Two sprung slides lock a robot's tool to its wrist coupling. Design the slide. Datum: flange axis, tool face z = 0; slide locked at +X.

- Channel: 19.6 mm wide, floor z 10.5, inner end x 12.8; side slots 24.9 across, z 12.2 to 16.5; body rim radius 37.5.
- Lug to hook: z 19.2 to 21.4, radius 31.2 to 35, 15° facet on its edge; a 4.5 mm notch through it at y 0, out to x 36.65, clears the dowel. Ceiling z 24.2.
- Two 4 mm springs: y ±6.5, z 20.2, from x 12, 15.7 long; 22 N together.
- Stop pin, x 21: 6.6 mm across above z 17.3, up to 8.03 below. Travel 0.3 out, 3.4 in.
- Dowel, 4 m6 × 8: x 34.2, top z 21.4.
- Blocking nose, 3.4 mm: (30.1, −3), up to z 11.35.
- Pull in from 0.5 mm apart, clamp without play, release by finger; friction 0.12.
- 1,017 N upward must not open it.
- 2,000 yearly.

The lip has to pull in, clamp and carry overload, and no single slope does all three. From the tip inward, its underside has a 13.5° lead 2.3 mm long, a flat land 0.04 mm clear of the lug, and a 15° ramp that meets the lug's facet. Overload rests on the flat, which gives no inward push. The ramp is just steeper than twice the 6.8° friction angle, so it lets go.

Stainless 420 is milled soft, hardened, then ground on the guides and under the lip. The body is 19.5 mm wide, and wings 4 mm thick take the upward load to the side slots.

The stop pin runs in a 7 mm slot. The slot's inner end is a slightly pointed arch, so a snapping slide strikes the pin on both sides of the arch and spares the 1.2 mm web behind its crown.

The push pad stands 5.7 mm outside the rim for the finger. A 5 mm pocket underneath takes the blocking nose.

The part in CadQuery (millimetres):

```python
"""Slide, locked at +X. Origin on the flange axis, in the tool face."""

from math import radians, sqrt, tan
import cadquery as cq

EDGE = 0.4  # chamfer on outer edges
LOOSE_H = 19
BOSS_H = 5
BOSS_TOP = LOOSE_H + BOSS_H
TRAVEL = 3.7
RESERVE = 0.3  # from the slide's origin, where it locks, to its outer stop: the ramp takes up 0.08 of wear
LUG_R, LUG_T = 31.2, 2.4
LIP_R, LIP_ROOT_R = 34.2, 30.2
LIP_LEAD, LIP_LEAD_ANGLE = 2.3, 13.5
LAND_PLAY = 0.04  # the four heights in the lock take 0.036 of it at worst
RAMP, LUG_EDGE = 15, 0.1  # degrees, and the width of the facet that meets it on the lug
SLIDE_W = 19.5
FLOOR_PLAY = 0.1
CHANNEL_X = 12.8
CHANNEL_Z = 10.5
SLIDE_Z = CHANNEL_Z + FLOOR_PLAY
SLIDE_BACK_X, SLIDE_BACK_R = CHANNEL_X + TRAVEL - RESERVE, 3  # the channel's end is the inner stop
PAD_X, PAD_R, PAD_CORNER_R, PAD_TOP = 43.2, 28, 1, 18.5
WING_Y, WING_Z, ROOF_Z = 12.25, 12.5, 16.5
WING_BACK_X, WING_BACK_R = 21.6, 3.2  # the wing runs out into the flank, and pushed in it ends at x 18.2, still under the chamfer that the side slots' roof has from x 18 outward
WING_FRONT_X, WING_FRONT_R = 40.2, 6
SLOT_W = 7
ARCH_R, ARCH_CROWN_R = 3.8, 3.1  # the slot's inner end is a slightly pointed arch, which meets the pin's collar at both haunches
TUNNEL_W, TUNNEL_TOP = 8.6, 17.8  # under the slot, clear of the pin's foot
STUD_X, STUD_D, STUD_L, STUD_TOP = 34.2, 4, 8, 21.4
STUD_PRESS = 0.005
STUD_LEAD = 0.15
STUD_NOTCH_D = 4.5
ARROW_R, ARROW_DEPTH = 2.5, 0.2  # engraved index arrows
PAD_ARROW_X = 39.7
SPRING_Y, SPRING_Z = 6.5, 20.2
SPRING_BORE_D = 4.2
SPRING_END_X = 27.7
PIN_X = 21
COLLAR_D = 6.6
BLOCKER_X, BLOCKER_Y, BLOCKER_Z = 31, -3, 0.8  # the blocking pin's middle, and its lower end when down
BLOCKER_L, BLOCKER_LIFT = 9.35, 1.2
NOSE_X = -0.9
NOSE_D = 3.4
NOSE_POCKET_D, NOSE_GAP = 5, 0.3  # blocked, the slide gives 0.36 and stays on its land
BOTH = (1, -1)


def slope(angle):
    return tan(radians(angle))


def lip_profile():
    """The lip's underside as (radius, z), from its root to its tip: ramp, land, lead."""
    land, foot = LOOSE_H + LUG_T + LAND_PLAY, LUG_R + LUG_EDGE + LAND_PLAY / slope(RAMP)
    return [(LIP_ROOT_R, land - (foot - LIP_ROOT_R) * slope(RAMP)), (foot, land), (LIP_R - LIP_LEAD, land), (LIP_R, land + LIP_LEAD * slope(LIP_LEAD_ANGLE))]


def turned(profile, x=0):
    """A solid of revolution about the upright axis at x, through (radius, z) points."""
    return cq.Workplane("XZ", origin=(x, 0, 0)).polyline(profile).close().revolve(360, (0, 0), (0, 1))


def arrow():
    """A V-groove round a triangle that points along +X, sunk below z = 0."""
    land, rise = 0.02, 0.1

    def frustum(side):
        wires = [
            cq.Workplane("XY", origin=(0, 0, z)).polygon(3, 2 * ARROW_R).offset2D(side * (land + ARROW_DEPTH + z), "arc").val()
            for z in (-ARROW_DEPTH, rise)
        ]
        return cq.Workplane(obj=cq.Solid.makeLoft(wires, True))

    return frustum(1).cut(frustum(-1))


def slide_plan(bottom, top):
    """The slide from its back to the push pad."""
    flank = SLIDE_W / 2
    corner_x = PAD_X - PAD_R + sqrt(PAD_R**2 - flank**2)
    return (
        cq.Workplane("XY", origin=(0, 0, bottom))
        .moveTo(SLIDE_BACK_X, flank)
        .lineTo(corner_x, flank)
        .threePointArc((PAD_X, 0), (corner_x, -flank))
        .lineTo(SLIDE_BACK_X, -flank)
        .close()
        .extrude(top - bottom)
        .edges("|Z").edges(">X").fillet(PAD_CORNER_R)
        .edges("|Z").edges("<X").fillet(SLIDE_BACK_R)
    )


def wing_plan():
    """Both wings, with their run-outs into the flanks."""
    plane = cq.Workplane("XY", origin=(0, 0, WING_Z))
    height = ROOF_Z - WING_Z
    body = plane.center((WING_BACK_X + WING_FRONT_X) / 2, 0).rect(WING_FRONT_X - WING_BACK_X, 2 * WING_Y).extrude(height)
    for x, r in ((WING_BACK_X, WING_BACK_R), (WING_FRONT_X, WING_FRONT_R)):
        runout = (
            cq.Workplane("XY", origin=(0, 0, WING_Z))
            .pushPoints([(x, s * (SLIDE_W / 2 + r)) for s in BOTH])
            .circle(r)
            .extrude(height)
        )
        body = body.cut(runout)
    return body


def slot_ends():
    """Where the slot's straight flanks end. The inner end stops the slide on the pin's collar; the flanks and the outer end stay clear."""
    return PIN_X - RESERVE + sqrt((ARCH_R - COLLAR_D / 2) ** 2 - (ARCH_R - SLOT_W / 2) ** 2), PIN_X - RESERVE + TRAVEL


def slot_plan():
    """The arch leads the blow of a snapping slide into its sides, and spares the thin web behind the crown."""
    inner, outer = slot_ends()
    flank = SLOT_W / 2
    # the crown's arc runs tangentially into both haunches
    rise, reach = ARCH_R - flank, ARCH_R - ARCH_CROWN_R
    crown = inner - sqrt(reach**2 - rise**2)
    haunch_x = inner - (inner - crown) * ARCH_R / reach
    haunch_y = rise * ARCH_R / reach - rise
    return (
        cq.Workplane("XY")
        .moveTo(haunch_x, haunch_y)
        .radiusArc((inner, flank), ARCH_R)
        .lineTo(outer, flank)
        .threePointArc((outer + flank, 0), (outer, -flank))
        .lineTo(inner, -flank)
        .radiusArc((haunch_x, -haunch_y), ARCH_R)
        .threePointArc((crown - ARCH_CROWN_R, 0), (haunch_x, haunch_y))
        .close()
    )


def nose_pocket():
    """In the slide's underside: its outer wall meets the blocking pin's nose."""
    return BLOCKER_X + NOSE_X + NOSE_D / 2 + NOSE_GAP - NOSE_POCKET_D / 2, BLOCKER_Y


pad = [(0, SLIDE_Z), (PAD_R - EDGE, SLIDE_Z), (PAD_R + EDGE, SLIDE_Z + 2 * EDGE), (PAD_R + EDGE, PAD_TOP - 2 * EDGE), (PAD_R - EDGE, PAD_TOP), (0, PAD_TOP)]

plate = turned([(0, PAD_TOP), (LIP_ROOT_R, PAD_TOP), *lip_profile(), (LIP_R, BOSS_TOP - EDGE), (LIP_R - EDGE, BOSS_TOP), (0, BOSS_TOP)])
plate = plate.intersect(slide_plan(0, BOSS_TOP))
plate = plate.cut(cq.Workplane("XY", origin=(STUD_X, 0, PAD_TOP)).circle(STUD_NOTCH_D / 2).extrude(BOSS_TOP - PAD_TOP))

# open to the slide's back
tunnel_end = PIN_X - RESERVE + TRAVEL
tunnel = (
    cq.Workplane("XY", origin=(SLIDE_BACK_X, 0, 0))
    .slot2D(2 * (tunnel_end - SLIDE_BACK_X) + TUNNEL_W, TUNNEL_W)
    .extrude(TUNNEL_TOP)
)

spring_bores = (
    cq.Workplane("YZ", origin=(SLIDE_BACK_X, 0, SPRING_Z))
    .pushPoints([(s * SPRING_Y, 0) for s in BOTH])
    .circle(SPRING_BORE_D / 2)
    .extrude(SPRING_END_X - SLIDE_BACK_X)
)

stud_r, stud_foot = (STUD_D - STUD_PRESS) / 2, STUD_TOP - STUD_L
stud_hole = turned([(0, PAD_TOP), (stud_r + STUD_LEAD, PAD_TOP), (stud_r, PAD_TOP - STUD_LEAD), (stud_r, stud_foot), (0, stud_foot)], STUD_X)

pocket = (
    cq.Workplane("XY", origin=(*nose_pocket(), SLIDE_Z))
    .circle(NOSE_POCKET_D / 2)
    .extrude(BLOCKER_Z + BLOCKER_L + BLOCKER_LIFT - SLIDE_Z)
)

slide = (
    slide_plan(SLIDE_Z, PAD_TOP)
    .intersect(turned(pad, PAD_X - PAD_R))  # chamfers on the pad's upper and lower edge
    .union(wing_plan())
    .union(plate)
    .cut(slot_plan().extrude(BOSS_TOP))
    .cut(tunnel)
    .cut(spring_bores)
    .cut(stud_hole)
    .cut(pocket)
    .cut(arrow().translate((PAD_ARROW_X, 0, PAD_TOP)))
)

result = slide
```
